This is the upper body of a tracked home robot, 20,000 a year, which closes the lower hull against water jets and carries window, buttons, a heat spreader and a sensor hump. Measured from the floor midway between the axles (x across, y to the tail), it meets the hull at z = 33.7 on a gasket that pushes back with 130 N, and is held by 2 mm screws from below at (±17.5, ±42.5), z = 52, and from above at (±35, ±14.6); it must also roof the gearbox pods, which reach x = ±38.7 at y = ±26. A 1.2 mm tinted pane, 37.2 mm wide at its foot and 38 at the brow, covers the camera and its lamps at the front, a 9.4 × 2.6 mm key between two lights sits in each flank at y = -14.8, z = 60.3, an aluminium saddle needs flat inner flanks 76 mm long, and the wheels' flanges, 51.4 mm across, start at x = ±28.1.

Eight screws share the gasket's 130 N, about 16 N each, which 2 mm thread-forming screws hold in moulded bosses. I use PC-ABS, 2.3 mm thick in the roof. The pods' lids are 2.6 mm thick, since they carry four of the screws outside the seal.

The pane lies in a rebate 1.28 mm deep: its own 1.2 mm and a bond line of 0.08. Behind it a 26 × 25.6 mm opening serves both lens and lamps, and the wall above it, with a narrow strip beside its upper half, is 0.3 mm thicker to make up for part of the rebate. That leaves 1.32 mm behind the pane there, and 1.02 mm along the rest of the opening's sides. A front slide forms that opening; side slides form the flanks and key holes.

Inside, each flank is one flat face leaning 2.3°, so the saddle can be bonded over its whole skirt and the core still draws. Local pads give keys and lights an upright seat at x = ±21.7. Arches over the rear wheels reach x = ±30 and cover the gap between body and flange.

The part in CadQuery (millimetres):

```python
"""Shell. Upper shell with the rear fenders, the pods' lids and the window's rebate."""

import math
import cadquery as cq

WHEELBASE = 52
AXLE_Y = WHEELBASE / 2
AXLE_Z = 28.8
SEAM_Z, BOTTOM_Z, ROOF_Z = 33.7, 20.5, 70.7
WALL = 2.3
EDGE_X, BEVEL_X, HALF_W, FLANK_LEAN = 21, 26.3, 26.1, 3.9
EDGE = [(-60.1, 31.7, 8), (-47, ROOF_Z, 6.5), (20, ROOF_Z, 130), (51, 62, 7), (52.6, 31, 8), (44.5, BOTTOM_Z, 5), (-49, BOTTOM_Z, 5)]
BEVEL = [(-56.9, 32.6, 5), (-43.6, 64.7, 2.2), (22, 65.2, 130), (47.5, 60.2, 3), (49.6, 32, 5), (43, 23.8, 3), (-48.3, 23.8, 3)]
CROWN = [1.3, 0.6, 0.6, 1, 1, 0, 1.3]  # how far each side bulges in the middle
FENDER_X = 30
FENDER_ROOT = [(16.4, 64), (32, 62.5), (47, 58.4), (47, 54.4), (32, 58.3), (17.8, 59.8), (8.8, 55), (3.8, 46.5), (0.4, 46.5), (5.6, 58)]
FENDER_LIP = [(18.4, 61.8), (32, 60.7), (46.5, 56.8), (46.5, 54.7), (32, 58.5), (17.9, 60), (8.6, 55.2), (3.6, 46.7), (2.2, 46.7), (7.4, 56.3)]
SCOOP = [(-46.5, 36), (-36, 57.6), (1, 57.6), (-3, 36)]  # shallow dish behind each front wheel
SCOOP_FLOOR = [(-41.5, 38), (-34, 52.5), (-5, 52.5), (-8, 38)]
SCOOP_DEPTH = 0.5
WINDOW_HALF_W = 18.6
WINDOW_T = 1.2
WINDOW_BACK_Y = -36.9
PANE_GAP, BOND_LINE, PANE_BACKING = 0.15, 0.08, 0.3  # the backing thickens the shell behind the upper middle of the window's rebate
OPENING_Z, OPENING_W, OPENING_H, OPENING_R = 51.3, 26, 25.6, 4
BUTTON_Y = -14.8
BUTTON_Z = 60.3
BUTTON_L = 9.4
BUTTON_H = 2.6
LIGHT_YS, LIGHT_D = (BUTTON_Y - 9.1, BUTTON_Y + 9.1), 1.4
PAD_X = 21.7  # flat inside each flank, for button and lights
TAIL_LIGHT_XS, TAIL_LIGHT_Y, TAIL_LIGHT_D = (-6, -2, 2, 6), 41.5, 1.5  # battery gauge
HUMP_TOP = 80.9
HUMP_SCREWS = [(x, y, seat) for y, seat in ((-12, 73), (19, 71.9)) for x in (-6, 6)]
PORT_Y = 28
PORT_L = 10
PORT_W = 6.2
PORT_BARB = 0.5
FLEX_SLOT_Y = -26
BUMPER_Y = -65.5
PILOT_D = 1.6
CLEAR_D = 2.3
BOSS_D = 4.8
MOTOR_X = 35.5  # gearbox face
MOTOR_W = 12
MOTOR_H = 10
MOTOR_TOP = AXLE_Z + MOTOR_H / 2
RIM = 3.2
POD_HALF_W, POD_END_X, POD_LID_T, POD_SLOPE = MOTOR_W / 2 + 0.2 + RIM, MOTOR_X + RIM, 2.6, 0.3
SEAL_X_LINE = HALF_W - RIM / 2
SEAL_NOSE = [(10, -57.2), (20.4, -56.2), (SEAL_X_LINE, -54.3)]
SEAL_TAIL = [(SEAL_X_LINE, 48.2), (20.4, 50.5), (10, 51.3)]
PILLARS = [(x, y) for x in (-17.5, 17.5) for y in (-42.5, 42.5)]
PILLAR_TOP = 52
POD_SCREWS = [(x, y) for x in (-35, 35) for y in (-14.6, 14.6)]
POD_EAR = 4.6
CELL_L = 69
CELL_Y = -24.5
DECK_Z = 46.8
CELL_RIB_X = 3
CELL_RIB_T = 1.3
MAIN_T = 1
MAIN_Z = 58.6
MAIN_TOP = MAIN_Z + MAIN_T
CHIP_Y = 14
CHIP_H = 1.2
PAD_GAP = 1.5
LINING_X, LINING_LEAN = 22.95, 2.3  # the flat inside of each flank, which the heat spreader is bonded to
SPREADER_T = 1
SPREADER_Z = MAIN_TOP + CHIP_H + PAD_GAP
SPREADER_PEGS, PEG_D = [(-12, CHIP_Y), (12, CHIP_Y)], 2
SMALL_BOARD_T = 1
SENSOR_Y = -31.4
SENSOR_Z = 71.6
SENSOR_W = 19.6
SENSOR_PLAY = 0.12
UP = (0, 0, 1)
DOWN = (0, 0, -1)
SIDES = (-1, 1)


def tan(degrees):
    return math.tan(math.radians(degrees))


def flank_x(z):
    return HALF_W - abs(z - SEAM_Z) * tan(FLANK_LEAN)


def lining_x(z):
    return LINING_X - (z - SEAM_Z) * tan(LINING_LEAN)


def pin(at, way, length, d, draft=0.6):
    """A round boss or core pin, d across at `at`, that narrows along `way` (it widens if the draft is negative)."""
    if draft:
        solid = cq.Solid.makeCone(d / 2, d / 2 - length * tan(draft), length, cq.Vector(at), cq.Vector(way))
    else:
        solid = cq.Solid.makeCylinder(d / 2, length, cq.Vector(at), cq.Vector(way))
    return cq.Workplane(obj=solid)


def block(xs, ys, zs, draft=0):
    """A rib or pocket with these sides at its root zs[0], that narrows toward zs[1]."""
    width, depth = abs(xs[1] - xs[0]), abs(ys[1] - ys[0])
    less = 2 * abs(zs[1] - zs[0]) * tan(draft)
    return (
        cq.Workplane("XY", origin=(sum(xs) / 2, sum(ys) / 2, zs[0]))
        .rect(width, depth)
        .workplane(offset=zs[1] - zs[0])
        .rect(width - less, depth - less)
        .loft(ruled=True)
    )


def ruled(*outlines):
    """The solid between polygons of as many corners each."""
    wires = [cq.Wire.makePolygon([cq.Vector(*p) for p in points], close=True) for points in outlines]
    return cq.Workplane(obj=cq.Solid.makeLoft(wires, True))


def flared(base, width, height, radius, length):
    """A rounded rectangular opening that widens by 1 degree all round."""
    near, far = [
        cq.Sketch().rect(width + 2 * grow, height + 2 * grow).vertices().fillet(radius + grow)
        for grow in (0, length * tan(1))
    ]
    return base.placeSketch(near, far.moved(cq.Location(cq.Vector(0, 0, length)))).loft()


def pilot(at, way, depth):
    """Pilot hole of a 2 mm thread-forming screw, with its lead-in."""
    return pin(at, way, depth, PILOT_D, 0.5).union(pin(at, way, 0.25, PILOT_D + 0.4, 35))


def side_outline(x, corners, depths):
    """The rounded side outline at x, each of its sides moved in by its depth."""
    lines = []
    for a, b, depth in zip(corners, corners[1:] + corners[:1], depths):
        inward = cq.Vector(b[1] - a[1], a[0] - b[0]).normalized()
        lines.append((inward.x, inward.y, inward.dot(cq.Vector(a[0], a[1])) + depth, depth))
    points, radii = [], []
    for (a, b, c, d0), (e, f, g, d1), corner in zip(lines[-1:] + lines, lines, corners):
        points.append(cq.Vector(x, (c * f - g * b) / (a * f - e * b), (a * g - e * c) / (a * f - e * b)))
        radii.append(max(corner[2] - (d0 + d1) / 2, 0.8))
    outline = cq.Face.makeFromWires(cq.Wire.makePolygon(points[::-1], close=True))
    for point, radius in zip(points, radii):
        nearest = min(outline.Vertices(), key=lambda v: (v.Center() - point).Length)
        outline = outline.fillet2D(radius, [nearest])
    return outline.outerWire()


def skin(inset=0.0):
    """The closed body: crowned across, bevelled round both flanks, widest at the seam."""
    even = [inset] * len(EDGE)
    edge_x, bevel_x = EDGE_X - 0.4 * inset, BEVEL_X - 0.4 * inset
    edges = [side_outline(side * edge_x, EDGE, even) for side in SIDES]
    bevels = [side_outline(side * bevel_x, BEVEL, even) for side in SIDES]
    middle = side_outline(0, EDGE, [inset - crown for crown in CROWN])
    body = cq.Workplane(obj=cq.Solid.makeLoft([edges[0], middle, edges[1]]))
    for edge, bevel in zip(edges, bevels):
        body = body.union(cq.Solid.makeLoft([edge, bevel], True))
    flank = [(flank_x(z) - inset, z) for z in (10, SEAM_Z, 80)]
    between = cq.Workplane("XZ").polyline(flank + [(-x, z) for x, z in flank[::-1]]).close().extrude(70, both=True)
    return body.intersect(between)


def seal_line():
    """The gasket's middle line, straight past the pods."""
    left = SEAL_NOSE + SEAL_TAIL
    points = [cq.Vector(x, y) for x, y in left + [(-x, y) for x, y in left[::-1]]]
    face = cq.Face.makeFromWires(cq.Wire.makePolygon(points, close=True))
    return face.fillet2D(3, face.Vertices()).outerWire()


def room():
    """The inside of the shell; toward the seam the wall grows into the sealing rim."""
    line = seal_line()
    mouth, top = [
        line.offset2D(-RIM / 2 - height * tan(0.6))[0].moved(cq.Location(cq.Vector(0, 0, SEAM_Z - 1 + height)))
        for height in (0, 45)
    ]
    lining = [(side * lining_x(z), z) for side, z in ((1, 30), (1, 80), (-1, 80), (-1, 30))]
    return (
        cq.Workplane(obj=cq.Solid.makeLoft([mouth, top], True))
        .intersect(skin(WALL))
        .intersect(cq.Workplane("XZ").polyline(lining).close().extrude(70, both=True))
    )


def pods(z, ear=0.0):
    """The four gearbox pods, from the seam up to z; an ear widens each toward the other axle."""
    lean, root, front, back = (z - SEAM_Z) * tan(FLANK_LEAN), EDGE_X - 3, AXLE_Y - POD_HALF_W - ear, AXLE_Y + POD_HALF_W

    def plan(root_z, end_z, less):
        end_x = POD_END_X - less / 4
        return [(root, front - 0.3 + less, root_z), (end_x, front + less, end_z), (end_x, back - less, end_z), (root, back + 0.3 - less, root_z)]

    rear = ruled(plan(SEAM_Z, SEAM_Z, 0), plan(z + POD_SLOPE, z, lean))
    return rear.mirror("XZ", union=True).mirror("YZ", union=True)


def pane_outline():
    """Bounds the pane's rebate; the sides open away from the seam, as draft."""
    side = [(WINDOW_HALF_W + PANE_GAP + abs(z - SEAM_Z) * tan(0.6), z) for z in (SEAM_Z - 1, SEAM_Z, HUMP_TOP)]
    section = side + [(-x, z) for x, z in side[::-1]]
    return cq.Workplane("XZ", origin=(0, WINDOW_BACK_Y + PANE_GAP, 0)).polyline(section).close().extrude(30)


def port_outline(grow, zs):
    base = cq.Workplane("XY", origin=(0, PORT_Y, zs[0]))
    return flared(base, PORT_L + 2 * grow, PORT_W + 2 * grow, 1 + grow, zs[1] - zs[0])


def front_opening():
    """Behind the window, for the lens and the infrared lamps"""
    return flared(cq.Workplane("XZ", origin=(0, -44, OPENING_Z)), OPENING_W, OPENING_H, OPENING_R, 22)


def flank_holes():
    """For the button and its two lights, in the left flank."""
    key_hole = flared(cq.Workplane("YZ", origin=(PAD_X - 0.3, BUTTON_Y, BUTTON_Z)), BUTTON_L + 0.4, BUTTON_H + 0.4, 0.8, 5)
    return [key_hole, *[pin((PAD_X - 0.3, y, BUTTON_Z), (1, 0, 0), 5, LIGHT_D + 0.15, -0.5) for y in LIGHT_YS]]


fittings = block((-WINDOW_HALF_W + 4, WINDOW_HALF_W - 4), (WINDOW_BACK_Y + 1.5, BUMPER_Y), (ROOF_Z, OPENING_Z), 1).cut(skin(WALL + PANE_BACKING))
fittings = fittings.union(
    block((PAD_X + 0.05, HALF_W), (LIGHT_YS[0] - 2.5, LIGHT_YS[1] + 2.5), (BUTTON_Z - 4.2, ROOF_Z), -0.6).mirror("YZ", union=True)
)
for x, y in PILLARS:
    fittings = fittings.union(pin((x, y, PILLAR_TOP), UP, ROOF_Z - PILLAR_TOP, BOSS_D, -0.6))
for x, y, seat in HUMP_SCREWS:
    fittings = fittings.union(pin((x, y, seat - 8), UP, 9, BOSS_D, -1))
for x, y in SPREADER_PEGS:
    fittings = fittings.union(pin((x, y, SPREADER_Z + SPREADER_T), UP, 6, PEG_D + 1.2, -0.6))
    fittings = fittings.union(pin((x, y, SPREADER_Z + SPREADER_T), DOWN, SPREADER_T, PEG_D, 5))
# two ribs behind the cell; their ramps push it onto its pad as the shell comes down
ramp = cq.Plane(origin=(0, CELL_Y + CELL_L, DECK_Z - 1.5), xDir=(1, 0, 0), normal=(0, 1, tan(30)))
rib = block(
    (CELL_RIB_X - CELL_RIB_T / 2, CELL_RIB_X + CELL_RIB_T / 2), (CELL_Y + CELL_L + 0.2, 55), (SEAM_Z + 1, ROOF_Z), -0.6
).intersect(cq.Workplane(ramp).box(100, 100, 100, centered=(True, True, False)))
fittings = fittings.union(rib.mirror("YZ", union=True))

shell = skin().intersect(cq.Workplane("XY", origin=(0, 0, SEAM_Z)).box(200, 200, 100, centered=(True, True, False)))
scoop = ruled([(flank_x(z) + 0.02, y, z) for y, z in SCOOP], [(flank_x(z) - SCOOP_DEPTH, y, z) for y, z in SCOOP_FLOOR])
shell = shell.cut(scoop.mirror("YZ", union=True))
fender = ruled([(flank_x(z) - 0.7, y, z) for y, z in FENDER_ROOT], [(FENDER_X, y, z) for y, z in FENDER_LIP])
shell = shell.union(fender.mirror("YZ", union=True))
shell = shell.union(pods(SEAM_Z + POD_LID_T, POD_EAR))
shell = shell.cut(room().cut(fittings))
for y in (-AXLE_Y, AXLE_Y):  # relief over the gearboxes
    shell = shell.cut(block((-MOTOR_X - 0.2, MOTOR_X + 0.2), (y - MOTOR_W / 2 - 0.2, y + MOTOR_W / 2 + 0.2), (SEAM_Z - 1, MOTOR_TOP + 0.2)))
shell = shell.cut(pane_outline().cut(skin(WINDOW_T + BOND_LINE)))
shell = shell.cut(front_opening())
for hole in flank_holes():
    shell = shell.cut(hole.mirror("YZ", union=True))
for x, y in PILLARS:
    shell = shell.cut(pilot((x, y, PILLAR_TOP), UP, 7.5))
for x, y in POD_SCREWS:
    shell = shell.cut(pin((x, y, SEAM_Z), UP, POD_LID_T + 1, CLEAR_D, 0))
for x, y, seat in HUMP_SCREWS:
    shell = shell.cut(pin((x, y, seat), DOWN, 6.7, PILOT_D + 0.02, 0.5))
for side in SIDES:  # corner posts; a silicone boot behind the hump's pane presses the sensor board against them
    shell = shell.union(
        block((side * (SENSOR_W / 2 - 1.1), side * (SENSOR_W / 2 + 1.3)), (SENSOR_Y - SMALL_BOARD_T - 0.1, SENSOR_Y + 1.7), (ROOF_Z, SENSOR_Z + 4.4), 0.6)
    )
shell = shell.cut(block((-SENSOR_W / 2 - SENSOR_PLAY, SENSOR_W / 2 + SENSOR_PLAY), (SENSOR_Y - 2, SENSOR_Y + 0.02), (SENSOR_Z, HUMP_TOP), -0.6))
shell = shell.cut(block((-3, 3), (FLEX_SLOT_Y - 1.2, FLEX_SLOT_Y + 1.2), (ROOF_Z - 3, ROOF_Z + 3)))
shell = shell.cut(port_outline(PORT_BARB + 0.2, (ROOF_Z - 6, ROOF_Z + 2)))
for x in TAIL_LIGHT_XS:
    shell = shell.cut(pin((x, TAIL_LIGHT_Y, ROOF_Z - 9), UP, 8, TAIL_LIGHT_D + 0.16, 0))

result = shell
```
